One axle joins both drive wheels of a push-along toy to its gear train, 300,000 times a year. Along x from the toy's centre plane, the wheels, of PP with hubs 4.4 mm across, have blind bores of 1.92 mm from x 17 to 21.1 on each side. A plastic gear is pressed on from the +x end: its bore is 2.22 mm from x 3.0 to 8.4, with a recess 3.7 mm across from x 2.4 to 3.0. The axle turns in 2.16 mm holes at x −13.8 to −10.9 and x 8.7 to 11.9, at about 780 rpm. A brisk push puts 70 N mm through the gear. When a child leans on the toy, the body presses on the axle with 50 N at x 15.8 on each side, and the wheels carry it at x 20. It is used indoors.

Leaning sets the diameter: 50 × 4.2 = 210 N mm on 2 mm wire gives 267 MPa, which drawn C45 bears. The wire also runs in the 2.16 mm holes without further work.

The gear must pass 13 mm of thinner wire and still grip at its place. So only its seat is raised to 2.3 mm over the crests, by a straight knurl, which gives 0.08 mm of interference, and the seat has a short cone as lead-in. A collar 3.4 mm across and 0.6 mm thick stops the gear at x 3.0 and lies in its recess. The worker presses until it stops and needs no gauge.

Heading forms the collar from the wire itself, with no turning waste. The axle is 42.2 mm long, so both ends meet the floors of the wheels' bores, and the ends are chamfered by 0.2 mm to enter them.

Smooth ends are too weak for the wheels. With friction of 0.2 a new PP hub holds about 125 N mm on its 0.08 mm of interference, but creep may leave a quarter of that, about 30 N mm, and one wheel may have to pass all 70. So each end has a straight knurl from x 17.5 to 20.5, 2.05 to 2.1 mm over the crests, with a short cone at its outer end. Its ridges sink into the PP, which must shear before the wheel can slip: 70 N mm at a radius of 1 mm is 70 N, and on half of π × 2 × 2.7 = 17 mm² that gives 8 MPa, where PP bears about 18. The crests still pass the 2.16 mm holes and the gear's bore.

The part in FreeCAD (millimetres):

```python
"""Drive axle, drawn along z: z is the brief's x, with 0 on the toy's centre plane. The knurls are drawn plain."""

import FreeCAD as App
import Part
from FreeCAD import Vector

AXLE_D = 2
AXLE_KNURL_D = 2.3
WHEEL_KNURL_D, WHEEL_KNURL_X = 2.1, (17.5, 20.5)  # over the crests, +0/-0.05, to pass the bearings and the gear
AXLE_COLLAR_D = 3.4
SHAFT_CHAMFER, SHAFT_COLLAR_T, KNURL_LEAD = 0.2, 0.6, 0.3
HUB_FLOOR = 0.9
END_PLAY = 0.3
REAR_TRACK = 40
WHEEL_W = 4
AXLE_GEAR_X = 2.4
AXLE_GEAR_W = 3.2
TAKE_OFF_W = 2.8
DRIVE_AXLE_L = REAR_TRACK + WHEEL_W - 2 * HUB_FLOOR


def wire_profile(d, start, end, steps=()):
    """A pointed wire as (radius, height) points, with the steps of its knurls and collar."""
    r, c = d / 2, SHAFT_CHAMFER
    return [(r - c, start), (r, start + c), *steps, (r, end - c), (r - c, end)]


def drive_axle_profile():
    r, knurl, collar = AXLE_D / 2, AXLE_KNURL_D / 2, AXLE_COLLAR_D / 2
    seat, end = AXLE_GEAR_X + SHAFT_COLLAR_T, AXLE_GEAR_X + AXLE_GEAR_W + TAKE_OFF_W - END_PLAY
    steps = [(r, AXLE_GEAR_X), (collar, AXLE_GEAR_X), (collar, seat), (knurl, seat), (knurl, end - KNURL_LEAD), (r, end)]
    crest, (near, far) = WHEEL_KNURL_D / 2, WHEEL_KNURL_X
    wheel_seat = [(r, near), (crest, near), (crest, far - KNURL_LEAD), (r, far)]
    steps = [*((radius, -x) for radius, x in reversed(wheel_seat)), *steps, *wheel_seat]
    return wire_profile(AXLE_D, -DRIVE_AXLE_L / 2, DRIVE_AXLE_L / 2, steps)


def wire_shaft(profile):
    points = [(0, profile[0][1]), *profile, (0, profile[-1][1])]
    points.append(points[0])
    face = Part.Face(Part.makePolygon([Vector(r, 0, z) for r, z in points]))
    return face.revolve(Vector(0, 0, 0), Vector(0, 0, 1), 360)


def make_drive_axle():
    return wire_shaft(drive_axle_profile())


result = make_drive_axle()
Part.show(result)
```
